- Upright at the rear of a welded console frame; three per console, 60 a year.
- It stands on a lower rail and carries an upper one, both of 50 × 50 tube and 816 apart, face to face.
- Cover tabs 6 thick are welded to its sides, flush with its rear face. The middle post also has a 5 mm plate welded to its front.
- On the middle post's left side sits a hose bracket with two 4.5 holes, 7 in front of and 7 behind the post's centreline, 316 above its lower end.
- Weight: at worst half of a 650 kg machine on one post, 3190 N.
- Sideways: a hoist with an overhung load pushes the frame's top with 760 N m / 0.86 m = 880 N. Count on the three rear posts alone to resist it.

Weight hardly matters here: 3190 N on the 551 mm² of a 50 × 50 × 3 tube is 6 MPa. The sideways push decides more. Each post takes 880 / 3 = 293 N, and with both ends welded the moment is 293 × 0.408 = 120 N m, or 15 MPa. With stiff rails the frame's top would then move about 0.3 mm. But the rails are the same tube and bend too, with the posts 1010 and 500 apart: that about doubles the movement, to 0.6 mm, and brings the middle post, which takes the most, to 20 MPa. A hoist can accept that.

The section matches the rails, so that front, rear and side faces are flush and tabs and plates can be welded on without packing. The ends are sawn square at 816.

Two M4 holes, 14 apart, are tapped in the left wall for the hose bracket. Three millimetres of steel give four turns of thread, enough for a bracket that only holds hoses. Only the middle post uses them, but I drill all three, so that no post can be welded into the wrong place. S235 suits the welding and the powder coat.

The part in FreeCAD (millimetres):

```python
"""Rear post. The origin is at its middle, so its lower end is at z = -408; x points right and y to the rear."""

import FreeCAD as App
import Part
from FreeCAD import Vector

TUBE, TUBE_WALL, TUBE_R = 50, 3, 4
FRAME_REAR = 800
FRAME_LOW = 55
FRAME_TOP = 971
SILL_TOP, LINTEL_LOW = FRAME_LOW + TUBE, FRAME_TOP - TUBE
HOSE_RAIL_Y, HOSE_RAIL_Z = 796, 421  # the hose bracket's rear edge, measured like FRAME_REAR, and the height of its middle above the floor
LACING_SCREWS = [(14, 0), (28, 0)]


def pad(w, h, start, end, r):
    block = Part.makeBox(w, h, end - start, Vector(-w / 2, -h / 2, start))
    corners = [e for e in block.Edges if e.BoundBox.ZLength > (end - start) / 2]
    return block.makeFillet(r, corners)


def box_tube(length, w=TUBE, h=TUBE, wall=TUBE_WALL):
    outside = pad(w, h, -length / 2, length / 2, TUBE_R)
    inside = pad(w - 2 * wall, h - 2 * wall, -length / 2, length / 2, TUBE_R - wall)
    return outside.cut(inside)


def make_rear_post():
    post = box_tube(LINTEL_LOW - SILL_TOP)
    z = HOSE_RAIL_Z - (SILL_TOP + LINTEL_LOW) / 2
    for u, _ in LACING_SCREWS:
        y = HOSE_RAIL_Y - FRAME_REAR + TUBE / 2 - u
        post = post.cut(Part.makeCylinder(4 / 2, TUBE / 2, Vector(-TUBE / 2, y, z), Vector(1, 0, 0)))  # M4
    return post


result = make_rear_post()
Part.show(result)
```
